- Holds four ultrasonic atomizer heads in the floor of a plastic basin, from below.
- Datum: centre of the four heads; z = 0 at the basin's underside.
- Heads: at x = ±24, y = ±24 mm, each with an M32 × 1.5 thread that reaches 9.8 mm below the basin. They are screwed in and out from above, one at a time, with a pin key. Nobody can reach below to hold anything.
- Basin floor: 3 mm thick, with 32.5 mm holes.
- Flat area under the basin: it ends at y = 47, and its front corners are arcs of radius 44 about (±20, 3).
- Cables run 12 mm below the basin.
- Load: the squeeze of four flat seals and the key's torque.
- Surroundings: possible drips of oxidising disinfectant.
- 200 a year.

Four loose nuts would turn with the heads, and nobody can hold them. One plate with four threads solves this: while one head is unscrewed, the other three hold the plate still and in place.

It is PVC, which withstands the disinfectant and takes a clean M32 × 1.5 thread. At 8 mm thick it gives five full turns, uses most of the 9.8 mm of thread on offer, and stays 4 mm above the cables.

The outline is 92 mm square, which leaves 6 mm of wall outside each thread and 16 mm between threads. The corners have a 22 mm radius, centred on the threads, so the 6 mm wall runs evenly round them. Square corners would also ride up on the basin's rounded edge: they would lie 50 mm from the arc centres, where the flat ends at 44. The plate is routed from sheet, and the four threads are tapped right through.

The part in CadQuery (millimetres):

```python
"""Head plate. The nut of all four atomizer heads, under the basin: three hold it while the fourth is changed from above.
Here the centre of the heads lies at (0, 106), and z = 0 is the plate's underside, 8 below the basin's."""

import cadquery as cq

HEADS_AT = (0, 106)
HEAD_THREAD = 32
HEAD_PITCH, HEAD_PLATE = 48, (92, 92, 8)

plate = (
    cq.Workplane("XY", origin=(*HEADS_AT, 0))
    .box(*HEAD_PLATE, centered=(True, True, False))
    .edges("|Z")
    .fillet(22)
)
heads = (
    cq.Workplane("XY", origin=(*HEADS_AT, 0))
    .rarray(HEAD_PITCH, HEAD_PITCH, 2, 2)
    .circle(HEAD_THREAD / 2)
    .extrude(HEAD_PLATE[2])
)

result = plate.cut(heads)
```
